- Keeps loose wires out of a toothed drive belt inside a robot's hull. One stands on each side; 300 a year.
- Datum: the hull floor's upper face, midway between the axles; x outward, y along the belt, z up, in mm.
- Belt: inner edge at x 168.5, highest point z 62, moving at 0.17 m/s.
- Wired units: inboard of x 124, between y −135 and 140.
- Pulleys: inner faces at x 163, from y ±225 outward.
- Equipment bay overhead: underside at z 75.5.
- Floor studs: M4 at x 143, y ±110.
- No load but the push of a cable. Dry, and out of reach of hands in use.

A wall between wires and belt is all that's needed, so this is a plain angle: 1.5 mm 5052-H32, cut by laser and folded once, left bare because it stays dry.

The wall's outer face is at x 158, 10.5 mm clear of the belt. It is 71 mm high, 9 mm above the belt's highest point, and still passes under the bay with 4.5 mm to spare. A length of 290 mm covers the stretch where the wired units stand and stops well short of the pulleys.

The foot turns inboard, away from the belt, so its nuts can be reached from the middle of the hull. At 24 mm it ends 10 mm short of the nearest unit. Two 4.5 mm holes drop over the studs.

The model, in build123d:

```python
"""Belt guard. Here x = 0 is the wall's outer face, which stands at x 158 in the brief; y and z are the brief's."""

from build123d import *

CLEAR = {3: 3.4, 4: 4.5, 5: 5.5, 6: 6.6, 8: 9}  # ISO 273 clearance holes
THIN_T = 1.5
SHEET_R = 2
GUARD_L = 290
GUARD_H = 71
GUARD_FOOT = 24
GUARD_STUDS = [(-15, -110), (-15, 110)]
DOWN = (Align.CENTER, Align.CENTER, Align.MAX)


def folded(points, thickness, radius, plane=Plane.YZ):
    """The section of a folded sheet: the metal lies left of the line through the points."""
    line = [Vector(p) for p in points]
    ways = [(b - a).normalized() for a, b in zip(line, line[1:])]
    lefts = [Vector(-w.Y, w.X) for w in [ways[0], *ways, ways[-1]]]
    other = [p + (a + b) * (thickness / (1 + a.dot(b))) for p, a, b in zip(line, lefts, lefts[1:])]
    with BuildSketch(plane) as sketch:
        Polygon(*line, *other[::-1], align=None)
        for k in range(1, len(line) - 1):
            outer, inner = (line[k], other[k]) if ways[k - 1].cross(ways[k]).Z > 0 else (other[k], line[k])
            fillet(sketch.vertices().sort_by_distance(inner)[0], radius)
            fillet(sketch.vertices().sort_by_distance(outer)[0], radius + thickness)
    return sketch.sketch


def holes(plane, points, diameter, depth):
    """Round holes, sunk from the plane against its z."""
    with Locations(*[plane.location * Pos(*p) for p in points]):
        Cylinder(diameter / 2, depth, align=DOWN, mode=Mode.SUBTRACT)


def level(z):
    return Plane.XY.offset(z)


with BuildPart() as guard:
    extrude(folded([(-GUARD_FOOT, 0), (0, 0), (0, GUARD_H)], THIN_T, SHEET_R, Plane.XZ), GUARD_L / 2, both=True)
    holes(level(THIN_T), GUARD_STUDS, CLEAR[4], THIN_T)

result = guard.part
```
